Four places on each robot frame, so 800 a year, need an upright link between a lower deck, whose underside is 102 mm above the floor, and the end of a 25 mm square tube at x 157.5 to 182.5 whose top is at 322. It lies in the 4 mm between the tube's end and the body's sheet panels, which meet at x 167 and are held by M4 screws at x 162 and 185, heights 111 and 273; an M3 retaining screw's tip must stand free at x 185, height 301. At one of the four places, door hinges fill the space beyond x 175 from height 125.5 to 262.5, and the link may have to carry 0.8 kN.

One outline serves all four corners, because a flat strap can be turned over. I cut it from 4 mm S235, which fills the gap behind the panels, and make it 38 mm wide and 220 mm high so that both panels at the seam screw to the same piece.

The hinges decide the shape. Between heights 121 and 265 the strap narrows to 16 mm and ends at x 171, 4 mm short of the hinge leaves. If the whole 0.8 kN runs through that waist, 11 mm off its middle, direct stress is 12.5 MPa and bending 52 MPa, which S235 carries easily. Corners at the waist have a 2 mm radius.

The four M4 threads are drilled 3.3 mm and tapped after the frame is welded, through a jig with the panels' hole pattern, so the flat strap is cut without them. Holes cut earlier would shift with the welding, and the panels' 4.5 mm holes leave an M4 screw only 0.25 mm each way. The retaining screw gets a plain 6 mm hole, wide enough for the scatter between two weldments. It starts at x 182, 0.5 mm inside the tube's side, so the weld round the tube's end is left out beside it, up to height 307; a bead there would close the hole.

CAD program (build123d, mm):

```python
"""Side strap. Joins the square tube's end and the lower deck behind a seam of the panels. Its waist clears the door's hinges.
x is the robot's; y points up, and y = 0 is the strap's foot, 102 above the floor."""

from build123d import *

HEIGHT = 330
BODY_BOTTOM = 102
DECK_T = 8
DECK_UNDER = HEIGHT - DECK_T
RIM_PIN_HOLE = 6
COVER_SCREW_X = 185
PANEL_SCREW_X = 162
COVER_SCREW_Z, RIM_SCREW_Z = (111, 273), 301
STRAP_T = 4
STRAP_H = DECK_UNDER - BODY_BOTTOM
STRAP_X, STRAP_WAIST_X, STRAP_WAIST_Z = (155, 193), 171, (121, 265)


def pierce(places, diameter, reach=10):
    """Holes through a sheet at these places."""
    with Locations(*places):
        Cylinder(diameter / 2, 2 * reach, mode=Mode.SUBTRACT)


(x0, x1), (z0, z1) = STRAP_X, (z - BODY_BOTTOM for z in STRAP_WAIST_Z)
with BuildPart() as strap:
    with BuildSketch() as outline:
        Polygon((x0, 0), (x1, 0), (x1, z0), (STRAP_WAIST_X, z0), (STRAP_WAIST_X, z1), (x1, z1), (x1, STRAP_H), (x0, STRAP_H), align=None)
        fillet([v for v in outline.vertices() if 0 < v.Y < STRAP_H], 2)
    extrude(amount=STRAP_T / 2, both=True)
    pierce([Pos(x, z - BODY_BOTTOM) for x in (PANEL_SCREW_X, COVER_SCREW_X) for z in COVER_SCREW_Z], 4)
    pierce([Pos(COVER_SCREW_X, RIM_SCREW_Z - BODY_BOTTOM)], RIM_PIN_HOLE)

result = strap.part
```
